A roller chain runs along the outside of a shuttle's side wall, and its upper strand must be covered so that a 4 mm sensor cable cannot touch it. Heights are from the rail and distances out from the wall: the strand lies 103 to 115 mm high and reaches 19 mm out, two M6 pillars end 30 mm out, 165 mm either side of the middle and 88 mm high, and the cable climbs 43 mm out, then crosses to the wall 132 mm high. Other chains begin 186 mm from the middle, 21 mm out. The nearest wheels begin 161 mm from the middle, 40 mm out, and the deck's skirt hangs 66 mm out; both are fitted after the guard. The guard carries no load beyond a push from the cable; 400 a year.

The cable passes both in front of the strand and over it, so the guard needs two faces: an upright one and a top that reaches back to the wall. One bend in a 3 mm S235 sheet gives both.

The upright face sits on the pillars, 30 mm out and 11 mm clear of the chain's pins. It runs from 72 mm high, well below the strand, to 121 mm. The top's underside is then about 3 mm above the chain, and its edge stops 3 mm short of the wall.

At 356 mm long, the guard ends 178 mm from the middle, 8 mm before the next chains. Its lower corners are rounded to 8 mm. Two 6.6 mm holes match the pillars, and the screws go in from outside. The tyres then stand in front of both screws, so the guard comes off only with the deck and the two nearest wheels removed and the cable freed.

The part in build123d (millimetres):

```python
"""Chain guard. Covers the upper strand, and keeps the side sensor's cable off the chain.

Z 0 is the top of the rail. Y runs outward from the shuttle's middle; the wall's outer face lies at Y 395.
"""

from collections import namedtuple
from build123d import *

GUARD_L, GUARD_Z, GUARD_TOP, GUARD_T, GUARD_GAP, GUARD_SCREW_X, GUARD_SCREW_Z = 356, 72, 121, 3, 30, 165, 88
WALL_IN = 385
WALL_T = 10
WALL_OUT = WALL_IN + WALL_T
PITCH = {3: 0.5, 4: 0.7, 5: 0.8, 6: 1, 8: 1.25, 10: 1.5, 12: 1.75}
CLEAR = {3: 3.4, 4: 4.5, 5: 5.5, 6: 6.6, 8: 9, 10: 11, 12: 13.5}
CORE = {3: 2.5, 4: 3.3, 5: 4.2, 6: 5, 8: 6.8, 10: 8.5, 12: 10.2}
SUNK_HEAD = 2.24  # ISO 10642, times the thread
X, Y, Z = Vector(1, 0, 0), Vector(0, 1, 0), Vector(0, 0, 1)
BOTH = (-1, 1)
STANDING = (Align.CENTER, Align.CENTER, Align.MIN)


def at(x, y, z, up=Z, toward=None):
    """A place whose own Z points along up, and its X along toward."""
    return Location(Plane((x, y, z), x_dir=toward or (Y if abs(up.X) > 0.5 else X), z_dir=up))


Holes = namedtuple("Holes", "kind d depth into points")


def pilot(holes):
    """Diameter and full depth of the drill that goes before a blind tap or reamer."""
    return (CORE[holes.d], holes.depth + 3 * PITCH[holes.d]) if holes.kind == "blind tap" else (round(holes.d - 0.2, 1), holes.depth + 0.5)


def drill(patterns):
    """Cuts hole patterns into the piece that is being built."""
    for holes in patterns:
        with Locations(*(at(*point, up=holes.into) for point in holes.points)):
            Cylinder((CLEAR[holes.d] if holes.kind == "sunk" else holes.d) / 2, holes.depth, align=STANDING, mode=Mode.SUBTRACT)
            if holes.kind == "sunk":
                Cone(SUNK_HEAD * holes.d / 2, 0, SUNK_HEAD * holes.d / 2, align=STANDING, mode=Mode.SUBTRACT)
            if holes.kind.startswith("blind"):
                d, depth = pilot(holes)
                Cylinder(d / 2, depth, align=STANDING, mode=Mode.SUBTRACT)
                with Locations((0, 0, depth)):
                    Cone(d / 2, 0, 0.3 * d, align=STANDING, mode=Mode.SUBTRACT)


def pierce(d, depth, into, points):
    drill([Holes("clear", d, depth, into, points)])


def outline(points, plane=Plane.XY):
    """A polygon on a plane; a third number rounds that corner."""
    with BuildSketch() as shape:
        with BuildLine():
            Polyline(*(p[:2] for p in points), close=True)
        make_face()
        for x, y, *radius in points:
            if radius:
                fillet(shape.vertices().sort_by_distance((x, y, 0))[0], radius[0])
    face = shape.face()
    return plane * (face if face.normal_at().Z > 0 else -face)


def mirrored(points):
    """The right half of an outline, and its image on the left."""
    return points + [(-x, *rest) for x, *rest in reversed(points)]


def fold(corner, out, up, width, leg, t, radius=None):
    """A bend and its flange. corner: the middle of the sharp outside corner; out: the way the sheet ran; up: the way the flange runs."""
    r = radius or t
    with BuildSketch() as section:
        with BuildLine():
            CenterArc((-r - t, r + t), r + t, -90, 90)
            Polyline((0, r + t), (0, leg), (-t, leg), (-t, r + t))
            CenterArc((-r - t, r + t), r, -90, 90)
            Line((-r - t, t), (-r - t, 0))
        make_face()
    extrude(Plane(corner, x_dir=out, z_dir=out.cross(up)) * section.face(), amount=width / 2, both=True)


GUARD_Y = WALL_OUT + GUARD_GAP + GUARD_T

with BuildPart() as guard:
    extrude(outline(mirrored([(GUARD_L / 2, GUARD_Z, 8), (GUARD_L / 2, GUARD_TOP - 2 * GUARD_T)]), Plane.XZ.offset(-GUARD_Y)), amount=GUARD_T)
    fold((0, GUARD_Y, GUARD_TOP), Z, -Y, GUARD_L, GUARD_GAP, GUARD_T)
    pierce(CLEAR[6], GUARD_T, -Y, [(s * GUARD_SCREW_X, GUARD_Y, GUARD_SCREW_Z) for s in BOTH])

result = guard.part
```
